Each joint of a small snake robot is a fork that a servo drives on one arm, and this part carries the ball bearing on the other arm. Measured from that arm's inner face toward the servo frame, the bearing's flanged face must stand at 4.5 mm and the frame begins at 5 mm; the bearing is 5 x 9 x 3 mm with a 10.2 x 0.6 mm flange and an inner ring 6 mm across, and the 2.5 mm arm has an 8 mm hole on the axis and four countersunk 2.2 mm holes on a 15 mm circle. A 5 mm pin, held by a screw with a 5.6 mm head, comes in from outside through this part and ends 1.2 mm from the arm's face; the joint swings up to 90° each way under 18 N across the axis, indoors, and 36 are needed a year.

The bearing must sit on the axis of the arm's hole, so the disc has a 7.95 mm spigot, 1.5 mm long, that centres it there. I turn it from 6061: the bearing seat comes first, then the spigot in soft jaws.

The body is 21 mm across and 3.9 mm thick. With the 0.6 mm flange on its face, the bearing stands at the required 4.5 mm. The seat is 8.99 mm, a light press, and 2.7 mm deep. The bearing's body needs only 2.4 mm, so the flange sets its position and not the floor of the seat.

Behind the seat a 6.2 mm bore lets the 5.6 mm screw head through and stays clear of the 6 mm inner ring. Four M2 threads on the 15 mm circle take the arm's screws. They leave about 2 mm of metal to the seat and to the rim.

CAD program (CadQuery, mm):

```python
"""Idler disc."""

import cadquery as cq

SHEET = 2.5
M2 = 2
END_PLAY = 0.3  # left free behind the bearing, so that its flange meets the disc before its body meets the seat's floor
FORK_W = 58  # over the arms
FORK_IN = FORK_W / 2 - SHEET
PIVOT_HOLE = 8
HORN_HOLES = [(7.5, 0), (0, 7.5), (-7.5, 0), (0, -7.5)]
SERVO_FLOOR = -19
HORN_D = 21
HORN_LEAD_IN = 0.6
FRAME_FLOOR = SERVO_FLOOR - SHEET
MF95 = dict(bore=5, d=9, wide=3, flange_d=10.2, flange_t=0.6, ring_d=6, ball=1.2, circle=6.7)  # MF95ZZ in the idlers
DISC_SEAT = MF95["d"] - 0.01
LEAD_IN = 0.3
IDLER_GAP = 0.5  # between bearing and frame: the room with which the bracket slides on
IDLER_FACE = FRAME_FLOOR - IDLER_GAP  # the bearing's flanged face
IDLER_T = FORK_IN + IDLER_FACE - MF95["flange_t"]
DISC_SEAT_DEPTH = MF95["wide"] - MF95["flange_t"] + END_PLAY
DISC_BORE, DISC_SPIGOT_D, DISC_SPIGOT_H = 6.2, PIVOT_HOLE - 0.05, 1.5  # the spigot centres the disc in the pivot hole

disc = (
    cq.Workplane("XY")
    .circle(HORN_D / 2)
    .extrude(IDLER_T)
    .faces(">Z")
    .edges()
    .chamfer(HORN_LEAD_IN)
    .faces("<Z")
    .workplane()
    .circle(DISC_SPIGOT_D / 2)
    .extrude(DISC_SPIGOT_H)
    .faces("<Z")
    .edges()
    .chamfer(LEAD_IN)
    .faces(">Z")
    .workplane()
    .hole(DISC_BORE)
    .faces(">Z")
    .workplane()
    .cskHole(DISC_SEAT, DISC_SEAT + 2 * LEAD_IN, 90, depth=DISC_SEAT_DEPTH)
    .faces(">Z")
    .workplane()
    .pushPoints(HORN_HOLES)
    .hole(M2)
)

result = disc
```
